Cover the front motor of a small robot's drive housing, and carry its battery. The axis is z and angles run from x.

The cup pushes onto a spigot of radius 19 with a flat at 41°, 15.5 from the axis, between z = 7 and 14. It meets a ring at z = 7 whose outside is radius 21, with the same flat at 17.5. Two M2×5 screws enter inserts at z = 10.6, at 185° and 265°; the inserts' tops are at radius 19.

Inside is a gearmotor, 10 in x by 12 in y, centred on x = 7.8. Its spinning magnet ends at z = 41.4, and loose leads run beside it.

The battery weighs 10 g and sticks to a pad on the flat side. The pad spans z = 15 to 43, and from 17 mm clockwise to 8 mm anticlockwise of the flat's middle. Keep dust out. We build ten a year.

ABS, printed standing on the closed face, needs no supports and no tool. The wall is 1.8 mm. The cup ends at z = 45, which leaves 1.8 mm between its floor and the magnet.

Outside it continues the ring's radius of 21 and its flat. Inside, 19.2 mm gives 0.2 mm a side on the spigot, with a 0.5 mm lead-in. The flat lets the cup go on at one angle only.

A flat 17.5 mm from the axis is only 23.2 mm wide, and the pad is 25 mm wide and off centre. So a solid heel carries the flat on to about 16 mm on the clockwise side, just short of the pad's edge, and slopes back to the round. Its corners are rounded 1.5 mm.

The screw holes are 2.4 mm, loose enough for printed positions. Spot faces of 4.8 mm give the heads a flat seat and leave 1.4 mm of wall under them. A 0.4 mm chamfer runs round the edge on the bed.

CAD program (CadQuery, mm):

```python
"""Front cup. Covers the front motor. Its flat runs out into a heel that carries the cell."""

import math
import cadquery as cq

M2_LOOSE = 2.4  # where a printed piece places the screw
MODULE_R = 21
MODULE_END = 45  # z of the closed face; leaves 1.8 between the floor and the motor's magnet
CUP_WALL = 1.8
LEAD_IN = 0.5
BED_CHAMFER = 0.4
FLAT_ANGLE = 41
FLAT = 17.5  # axis to the seat of the cell
HEEL = ((FLAT, -17), (6, -24.5))  # corners of the seat's heel, square to the flat and along it
HEEL_R = 1.5
RING_END = 7
CUP_SCREW_ANGLES = (185, 265)
CUP_SCREW_Z = 10.6
CUP_SCREW_SEAT = 20.6
CUP_SCREW_SPOT_D = 4.8


def polar(radius, angle, z=0):
    return (radius * math.cos(math.radians(angle)), radius * math.sin(math.radians(angle)), z)


def radial(radius, angle, z=0):
    """A place on the housing, with its z pointing outward."""
    return cq.Plane(origin=polar(radius, angle, z), xDir=(0, 0, 1), normal=polar(1, angle))


def half_chord(radius, flat):
    """Half the width of the flat on the housing's section, which also clocks the cup on the spigot."""
    return math.sqrt(radius**2 - flat**2)


# drawn with the flat facing +x, then turned to FLAT_ANGLE
tangent = math.degrees(math.atan2(HEEL[1][1], HEEL[1][0]) - math.acos(MODULE_R / math.hypot(*HEEL[1])))
cup = (
    cq.Workplane("XY", origin=(0, 0, RING_END))
    .moveTo(FLAT, half_chord(MODULE_R, FLAT))
    .threePointArc((-MODULE_R, 0), polar(MODULE_R, tangent)[:2])
    .lineTo(*HEEL[1])
    .lineTo(*HEEL[0])
    .close()
    .extrude(MODULE_END - RING_END)
    .edges("|Z")
    .filter(lambda e: e.Center().x > 0 and e.Center().y < 0)
    .fillet(HEEL_R)
    .faces(">Z")
    .edges()
    .chamfer(BED_CHAMFER)
)

bore_r, bore_flat = MODULE_R - CUP_WALL, FLAT - CUP_WALL
bore = (
    cq.Workplane("XY", origin=(0, 0, RING_END))
    .moveTo(bore_flat, half_chord(bore_r, bore_flat))
    .threePointArc((-bore_r, 0), (bore_flat, -half_chord(bore_r, bore_flat)))
    .close()
    .extrude(MODULE_END - RING_END - CUP_WALL)
)
cup = cup.cut(bore)
mouth = cup.faces("<Z").val().innerWires()[0]
cup = cup.newObject(mouth.Edges()).chamfer(LEAD_IN)
cup = cup.rotate((0, 0, 0), (0, 0, 1), FLAT_ANGLE)

for angle in CUP_SCREW_ANGLES:
    seat = radial(CUP_SCREW_SEAT, angle, CUP_SCREW_Z)
    cup = cup.cut(cq.Workplane(seat).circle(M2_LOOSE / 2).extrude(CUP_WALL, both=True))
    cup = cup.cut(cq.Workplane(seat).circle(CUP_SCREW_SPOT_D / 2).extrude(CUP_WALL))

result = cup
```
